This is the upper deck of a quadcopter, closing the body over its electronics. Take the aircraft's centre as datum, x right when seen from the front (the aircraft's own left), y aft.

It rests on four arm joints along the diagonals, each with four M2.5 screws on a 21 mm square turned with the arm and centred 115.5 mm out. Lift pushes each joint inward with up to 344 N at proof load.

A flight controller 38 mm square stands up through the deck at the centre. Its power plug, 7.6 x 3 mm, sits at x -4, y -28 and must be reachable from above. A regulator box, open below, sits on top with M3 screws at x ±27, y 36 and 88. Its plugs hang down between y 42 and 67 and are connected by hand from underneath. An M8 push button goes at x 42.5, y 0.

The deck comes off for service. We need 200 yearly, for dry weather.

Routing suits a flat part with this many openings, and 2 mm phenolic laminate keeps it light and insulating. Each joint's 344 N passes through a tab 28 mm wide. Less two 2.7 mm holes it has 45 mm², so the stress is 7.6 MPa.

The central opening is 42 x 58 mm. That leaves 2 mm on both sides of the controller and extends forward to y -36, past the power plug. A second opening, 30 x 40 mm, spans y 36 to 76, so fingers can reach the regulator's plugs. I keep the two separate: the 14 mm strip between them ties the deck's sides together.

The button has an 8.2 mm hole and the regulator four of 3.2 mm. Opening corners are 3 mm in radius to suit the cutter.

CAD program (CadQuery, mm):

```python
"""Top plate."""

import math
import cadquery as cq

CLEAR = {2: 2.2, 2.5: 2.7, 3: 3.2}  # ISO 273, fine
PLATE_T = 2
PLATE_W, PLATE_L, PLATE_CORNER_R = 135, 222, 3
PLATE_SHOULDER = (59, 101)
TAB_W, TAB_ROOT, TAB_END = 28, 108, 130
OPENING_W, OPENING_Y = 42, (-36, 22)
ARM_ANGLES = (225, 315, 45, 135)
POST_R = 115.5
POST_PITCH = 21
SWITCH_X = 42.5
SWITCH_D = 8
CASE_Y = 66
EAR_PITCH = (54, 52)
EAR_Y = -4
FEED_HOLE, FEED_HOLE_Y = (30, 40), 56  # fingers reach the plugs through it


def turned(x, y, angle):
    c, s = math.cos(math.radians(angle)), math.sin(math.radians(angle))
    return x * c - y * s, x * s + y * c


def grid(pitch, at=(0, 0)):
    return [(at[0] + i * pitch[0] / 2, at[1] + j * pitch[1] / 2) for j in (-1, 1) for i in (-1, 1)]


POST_HOLES = [turned(x, y, a) for a in ARM_ANGLES for x, y in grid((POST_PITCH, POST_PITCH), (POST_R, 0))]
EAR_HOLES = grid(EAR_PITCH, (0, CASE_Y + EAR_Y))


def plate_outline():
    waist = (PLATE_W / 2, PLATE_W / 2 - TAB_W / math.sqrt(2))
    corner = [waist, turned(TAB_END, -TAB_W / 2, 45), turned(TAB_END, TAB_W / 2, 45), turned(TAB_ROOT, TAB_W / 2, 45), PLATE_SHOULDER]
    right = [(x, -y) for x, y in corner[::-1]] + corner
    left = [(-x, y) for x, y in right[::-1]]
    return (
        cq.Workplane("XY")
        .polyline(right)
        .threePointArc((0, PLATE_L / 2), left[0])
        .polyline(left)
        .threePointArc((0, -PLATE_L / 2), right[0])
        .close()
    )


def window(width, length, y):
    return (
        cq.Workplane("XY", origin=(0, y, 0))
        .rect(width, length)
        .extrude(PLATE_T)
        .edges("|Z")
        .fillet(PLATE_CORNER_R)
    )


plate = (
    plate_outline()
    .extrude(PLATE_T)
    .edges("|Z")
    .fillet(PLATE_CORNER_R)
    .cut(window(OPENING_W, OPENING_Y[1] - OPENING_Y[0], sum(OPENING_Y) / 2))
    .cut(window(*FEED_HOLE, FEED_HOLE_Y))
)
for holes, d in ((POST_HOLES, CLEAR[2.5]), (EAR_HOLES, CLEAR[3]), ([(SWITCH_X, 0)], SWITCH_D + 0.2)):
    plate = plate.faces(">Z").workplane(origin=(0, 0, 0)).pushPoints(holes).hole(d)

result = plate
```
